A 7 kW servo motor stands upright behind a robot's turret and overheats without moving air. We need a piece that carries a fan and leads its air along the motor. Datum is the centre of the motor's top face.

- Motor: 180 mm square; its mounting face lies 272 mm down.
- Two M6 threads in the top face, at (44, −71) and (−44, 71).
- On top sits the encoder cover, x ±47, y −60 to 54, 34 high; its socket points to −y and ends at y = −74.
- The power socket stands out of the −y side, 54 mm down.
- Fan: 160 mm square, 152 mm bore, four M5 screws on a 138 mm square, 0.74 kg with guard.

The hall is dusty and oily, and the robot swings hard. 200 a year.

The fan needs a flat wall, and the air a channel down the motor. One folded sheet gives both: 2.28 mm DC01, laser-cut, bent and painted, held by the two M6 threads.

The walls stand 98 mm from the axis, which leaves an 8 mm gap beside the motor. The −y side stays open for the power plug, so the fan goes on the opposite wall, over a 152 mm hole centred about 96 mm down. Four pressed-in M5 nuts hold it, as the sheet is too thin for threads. The long walls end about 10 mm above the mounting face, and air leaves there and at the open side.

A window in the top clears the encoder cover and its socket. One corner is stepped to leave metal round a screw. One side wall is only 145 mm deep: with two deep walls facing each other, the press brake's ram would not fit between them.

The part in CadQuery (millimetres):

```python
"""Swivel shroud."""

import math
import cadquery as cq

SHEET = 2.28
CLEARANCE = {3: 3.4, 4: 4.5, 5: 5.5, 6: 6.6, 8: 9, 10: 11, 12: 13.5, 16: 17.5, 20: 22}
CLINCH = {4: (5.4, 7.9), 5: (6.4, 8.7)}  # self-clinching nuts: shank, body

FAN_BORE = 152
FAN_HOLES = [(69, 69), (-69, 69), (-69, -69), (69, -69)]
FAN_DEPTH = 94  # fan centre, from the bend
LARGE_MOTOR_LENGTH = 272
SHROUD_SCREWS = [(44, -71), (-44, 71)]

SHROUD_HALF = 98
SHROUD_FLAT = SHROUD_HALF - SHEET
SHORT_WALL = 145  # one side wall is only this deep, to clear the press brake's ram
SWIVEL_WALL = LARGE_MOTOR_LENGTH - 12


def wall(heading, depth):
    """A side wall with its bend; the inside radius is one thickness."""
    diagonal = SHEET * math.sqrt(0.5)
    inside = SHROUD_FLAT + SHEET
    outside = SHROUD_FLAT + 2 * SHEET
    return (
        cq.Workplane("XZ")
        .moveTo(SHROUD_FLAT, 0)
        .threePointArc((SHROUD_FLAT + diagonal, -SHEET + diagonal), (inside, -SHEET))
        .lineTo(inside, -SHEET - depth)
        .lineTo(outside, -SHEET - depth)
        .lineTo(outside, -SHEET)
        .threePointArc((SHROUD_FLAT + 2 * diagonal, -SHEET + 2 * diagonal), (SHROUD_FLAT, SHEET))
        .close()
        .extrude(SHROUD_FLAT, both=True)
        .rotate((0, 0, 0), (0, 0, 1), heading)
    )


def make_swivel_shroud():
    window = [(-50, -82), (34, -82), (34, -62), (50, -62), (50, 58), (-50, 58)]
    top = (
        cq.Workplane("XY")
        .rect(2 * SHROUD_FLAT, 2 * SHROUD_FLAT)
        .extrude(SHEET)
        .cut(cq.Workplane("XY").polyline(window).close().extrude(SHEET))
        .cut(cq.Workplane("XY").pushPoints(SHROUD_SCREWS).circle(CLEARANCE[6] / 2).extrude(SHEET))
    )
    fan_wall = (
        wall(90, SWIVEL_WALL)
        .copyWorkplane(cq.Workplane("XZ", origin=(0, SHROUD_HALF + SHEET, -SHEET - FAN_DEPTH)))
        .circle(FAN_BORE / 2)
        .pushPoints(FAN_HOLES)
        .circle(CLINCH[5][0] / 2)
        .cutBlind(SHEET)
    )
    return top.union(wall(180, SHORT_WALL)).union(wall(0, SWIVEL_WALL)).union(fan_wall)


result = make_swivel_shroud()
```
